Each end of two ceiling rails needs closing, 800 ends a year, and whatever closes it must also stop a 256 kg X-ray suspension that someone has pushed at 0.4 m/s. The rail is 70 mm wide. Taking its middle and the underside of its lower flange as datum, it reaches from 7.5 mm below to 95 above, with M6 threads at 4 across and 8 up, and at 13 across and 87 up. Only a soft adhesive holds a steel track and a brake strip lengthwise in the rail. The roller that arrives has its axis 34 mm up and runs between 23 and 35 mm across; a wall beside it starts at 37. A rubber buffer 25 mm in diameter and 30 long, with a 6 mm long M6 stud, takes 13 J.

At 0.4 m/s the suspension brings 0.5 x 256 x 0.4² = 20 J, shared by the buffers of two rails: 10 J on each. That would be within its 13 if its whole face were pressed, but the roller presses less than half of it. If the weight hangs near one rail, that rail's buffer takes more than half and may bottom out, which has to be tested.

The cap is an 8 mm steel plate, 70 x 102.5 mm, with the rail's full outline. So it also covers the ends of track and strip and keeps both from creeping out. The thickness gives the buffer's 6 mm stud a full thread.

The buffer sits 22 mm across and 34 up, level with the roller's axis. It covers the roller almost fully and at rest stands 2.5 mm clear of the wall; squeezed to half its length it swells by some 5 mm a side and rubs there. The roller, though, meets only 11.5 of the buffer's 25 mm, about 45% of its face, and 7 mm off its middle. If only that rubber works, it takes about 6 J, not 10, so this buffer cannot be counted on. A harder one of the same size and stud, rated for at least 23 J, has to take its place and be tried against this roller before the caps are made. Those 23 J cover only an even share: with the weight near one rail, up to 20 J can fall on one buffer, which would call for some 45, so the trial must include that case. At 10 J, if the rubber gives about 15 mm, the peak is near 1.3 kN, which two M6 screws hold easily.

All holes go straight through, so the same laser-cut plate, turned over, fits both ends of both rails.

CAD program (FreeCAD, mm):

```python
"""Rail cap."""

import FreeCAD as App
import Part
from FreeCAD import Vector

CLEAR = {3: 3.4, 4: 4.5, 5: 5.5, 6: 6.6, 8: 9, 10: 11}
BIG_ROLLER = (40, 12, 2, 12, 10)  # diameter, width, collar, stud, stud length
BIG_R = BIG_ROLLER[0] / 2
TRACK_T = 4
SLOT_DROP = 7.5
RAIL_W = 70
RAIL_H = 95
FLANGE = 10
CAP_T = 8
RAIL_CAP_HOLES = [(4, 8), (13, RAIL_H - 8)]
RAIL_BUFFER_X = 22
TREAD = FLANGE + TRACK_T + BIG_R  # a main roller's axis above its rail's underside


def pierce(shape, points, d):
    """Round holes through the cap."""
    return shape.cut([Part.makeCylinder(d / 2, CAP_T + 2, Vector(x, y, -CAP_T / 2 - 1)) for x, y in points])


part = Part.makeBox(RAIL_W, RAIL_H + SLOT_DROP, CAP_T, Vector(-RAIL_W / 2, -SLOT_DROP, -CAP_T / 2))
part = part.makeFillet(2, [e for e in part.Edges if e.BoundBox.ZLength > CAP_T / 2])
part = pierce(part, RAIL_CAP_HOLES, CLEAR[6])
part = pierce(part, [(RAIL_BUFFER_X, TREAD)], 6)

result = part
Part.show(result)
```
